We need a seal for the connector box behind a robot's base. The box has two joints, one to the base and one to its connector plate, and both must keep out dust and splashes.

Take the middle of the plate as datum. The plate is 4 mm steel, 176 wide and 160 high, with 16 mm corners. Its M4 screws stand at ±56, ±74. The M6 screws that hold the box to the base stand at ±77, ±69, and their heads are sunk in the box under the plate. The box's rim runs from 84 to 90 mm at the sides and 76 to 82 at top and bottom; at the plate end draft brings it 2 mm inward. The base's opening is 156 by 116. Cables pass through the middle. Each joint leaves 0.8 mm for the seal. We build 1,500 robots a year, so 3,000 joints.

Both joints share one screw layout, so one gasket can serve both. At the base the M4 holes lie between closed metal faces. At the plate the M6 holes lie over the sunk heads. Neither opens a leak.

It is 1 mm NBR sheet, squeezed by a fifth to 0.8 mm. The outline follows the plate. The window is 162 by 146 mm with sloping corners, which leaves a band 7 mm wide along the sides and keeps rubber round all eight screws. At the base end, at least 4 mm of that band lies on the box's rim.

The base joint closes evenly, between two stiff castings. The plate joint does not, as its M4 screws stand 148 mm apart along the sides. A squeeze of a fifth takes about 1 MPa, and at this end the rim backs 6 mm of each side band, so the two push with 12 N per mm of height. Under that, even a plain sheet of the plate's size would bow 5 × 12 × 148⁴ / (384 × 210,000 × 939) = 0.38 mm, against a squeeze of 0.2 mm. Midway between the screws the rubber is barely squeezed, and with the gasket alone splashes could get in. At the plate it therefore goes in with a 2 mm bead of liquid gasket on both faces, all round and outside the screws. The screws are tightened while the beads are wet, so that they fill what the bow leaves open and set there. The liquid gasket is a neutral-cure silicone, as the common acid-cure kind would corrode the contacts in the box. Whoever opens the plate later cleans both metal faces and fits a new gasket with new beads.

The narrowest web, from an M4 hole to the outer edge, is 3.75 mm. That is wide enough for a steel-rule die, which cuts outline, window and holes in one stroke and is cheap to make for 3,000 a year.

The part in CadQuery (millimetres):

```python
"""Box gasket. X runs across and Y up, and the origin lies 116 mm below the middle of the plate."""

import cadquery as cq


def grid(us, vs):
    return [(u, v) for u in us for v in vs]


CLEARANCE = {4: 4.5, 6: 6.6}
GASKET_SHEET = 1  # as cut
BOX_SCREWS = grid((-77, 77), (47, 185))
PANEL_WIDTH, PANEL_HEIGHT, PANEL_RADIUS = 176, 160, 16
PANEL_MIDDLE = 116
PANEL_SCREWS = grid((-56, 56), (42, 190))
# At the connector plate, which bows between its screws, it also gets a bead of liquid gasket on both faces
WINDOW = [(s * y, z) for s in (1, -1) for y, z in ((44, 43), (81, 62), (81, 170), (44, 189))[::s]]
WINDOW_RADIUS = 6

window = (
    cq.Workplane("XY")
    .polyline(WINDOW)
    .close()
    .extrude(GASKET_SHEET)
    .edges("|Z")
    .fillet(WINDOW_RADIUS)
)

result = (
    cq.Workplane("XY")
    .moveTo(0, PANEL_MIDDLE)
    .rect(PANEL_WIDTH, PANEL_HEIGHT)
    .extrude(GASKET_SHEET)
    .edges("|Z")
    .fillet(PANEL_RADIUS)
    .pushPoints(PANEL_SCREWS)
    .circle(CLEARANCE[4] / 2)
    .cutThruAll()
    .pushPoints(BOX_SCREWS)
    .circle(CLEARANCE[6] / 2)
    .cutThruAll()
    .cut(window)
)
```
